Rain must not get in where a cabinet's steel side walls meet the front plate of a transformer tank. The unit stands outdoors for decades at -20 to +40 °C. Each cabinet has a left and a right joint, so we need 400 seals a year, preferably all alike.

The joint is upright and flat. Five M10 studs stand on the plate in a vertical line, 430 mm apart and centred on the wall's height of 1,977.5 mm. Each has a collar 22 mm across and 3 mm high. The wall's 2.5 mm flange is pulled down until it lands on the collars, which leaves a gap of 3 mm.

From the stud line, the plate ends 24 mm toward the outside. The flange is flat for 19 mm that way, then bends away from the plate into the side wall, with an outside radius of 5 mm. Toward the inside it ends at 20 mm. The left joint is the mirror image of the right one. Both surfaces are painted, and thin sheet can't press hard between studs.

Between studs 430 mm apart, a 2.5 mm flange would bow over solid rubber and leak. Closed-cell neoprene sponge yields to a light pressure and doesn't soak up water.

The strip is 4.5 mm thick when free. The collars stop the flange at 3 mm, so it is squeezed by a third however hard the nuts are tightened.

It is 44 mm wide, as wide as the flange, and 1,972.5 mm long, 2.5 mm short of the wall at each end. Five 23 mm holes clear the collars by 0.5 mm all round, so no sponge is caught under the metal stop. They lie 2 mm off the strip's middle, because the stud line does. That leaves 12.5 mm of unbroken sponge on the weather side of each hole and 8.5 mm on the other. The flange's bend curves away over the outermost 5 mm, so 7.5 mm of the 12.5 mm is squeezed by the full third.

The holes are evenly spaced about mid-height. Turned end for end, the same piece fits the opposite side. It is cut flat from sponge sheet.

The part in CadQuery (millimetres):

```python
"""Wall gasket."""

import cadquery as cq

WIDTH, HEIGHT = 1820, 2080
BASE_H = 100
T = 2.5
EAVES = HEIGHT - T
WALL_H = EAVES - BASE_H
SPONGE_FREE = 4.5
SPONGE_W = 44
WALL_COLLAR_D = 22
FIX_X = WIDTH / 2 - 24  # line of the cabinet's studs and bolts
WALL_STUDS, WALL_STUD_PITCH = 5, 430

result = (
    cq.Workplane("XY")
    .moveTo(WIDTH / 2 - FIX_X - SPONGE_W / 2, 0)
    .rect(SPONGE_W, WALL_H - 2 * T)
    .rarray(1, WALL_STUD_PITCH, 1, WALL_STUDS)
    .circle((WALL_COLLAR_D + 1) / 2)
    .extrude(SPONGE_FREE)
)
```
